A robot shows that it is towing by a band of light round its waist. Two identical pieces, one from each end, close the band and hide the light boards; the yearly need is 600.

Datum: the robot's centre, on the top face of the lower plate; x across, y toward the piece's own end.
- The upper plate's underside is 41 mm above the lower plate.
- The lower plate is 5 mm thick. It has slots from x = 160 to 165 on both sides, each 21 mm long, centred at y = 30 and y = 220.
- Light boards reach y = 291 at the end and x = 142 at the sides.
- A scanner head, 56 mm across, stands at x = 183, y = 325.
- The other piece lies beyond y = 0.

The band must glow evenly, survive cleaning cloths, and go in without tools.

Light has to spread through a wall that is also wiped and knocked, so I choose 2 mm opal polycarbonate. It is routed flat, since a laser would char polycarbonate, then bent hot into a U. A 2 mm cutter runs 1 mm into the wall beside each tab, so that no fillet in the corner holds the band up (the program leaves these notches out, and the cutting file must add them); a mould for a strip this simple would not pay at 600 a year.

The U is 330 mm wide outside and reaches y = 295, which leaves 2 mm between its inner face and the end light board. It stops 1 mm short of the midline, so the pair meets with a 2 mm gap.

Its height is 40.6 mm, leaving 0.4 mm under the upper plate. Four tabs, 20 mm wide and 4 mm deep, drop into the slots and stay within the plate's thickness. The slots are wider than the sheet, so the legs are squeezed in and spring out against the outer edges. The program draws the legs in place, where they just touch those edges; to press on them, each leg must be bent about 2° open, to stand some 10 mm further out at its tip when free, since a hot bend can stray by 1°, or 5 mm there.

The corners have a 33 mm inside radius. That keeps them about 21 mm from the scanner head, where a sharp corner would come within 7 mm.

CAD program (FreeCAD, mm):

```python
"""Light diffuser. Here the piece's own end lies toward -y."""

import FreeCAD as App
import Part
from FreeCAD import Vector

SKIN = 3  # wall of the ABS covers
TOP_Z = 273
LEDGE_Z = 236
WAIST_T = 5
WAIST_TOP = LEDGE_Z - SKIN
TRAY_Z = TOP_Z + 1
CORE_X, CORE_Y, CORE_R, DIFFUSER_T = 165, 295, 33, 2  # the lit wall inside the waist
DIFFUSER_TABS = (30, 220)
TAB_W = 20


def rounded_block(x, y, high, radius):
    """A block from y = -1 to -y, its two upright edges at -y rounded."""
    block = Part.makeBox(2 * x, y - 1, high, Vector(-x, -y, 0))
    corners = [
        e for e in block.Edges
        if abs(e.CenterOfMass.y + y) < 0.01 and abs(e.CenterOfMass.z - high / 2) < 0.01
    ]
    return block.makeFillet(radius, corners)


x, high = CORE_X - DIFFUSER_T / 2, TRAY_Z - WAIST_TOP - 0.4
outside = rounded_block(CORE_X, CORE_Y, high, CORE_R + DIFFUSER_T)
inside = rounded_block(CORE_X - DIFFUSER_T, CORE_Y - DIFFUSER_T, high, CORE_R)
diffuser = outside.cut(inside)

tab_h = WAIST_T - 1
tabs = [
    Part.makeBox(DIFFUSER_T, TAB_W, tab_h,
                 Vector(side * x - DIFFUSER_T / 2, -tab - TAB_W / 2, -tab_h))
    for side in (-1, 1) for tab in DIFFUSER_TABS
]
diffuser = diffuser.multiFuse(tabs).removeSplitter()

result = diffuser
Part.show(result)
```
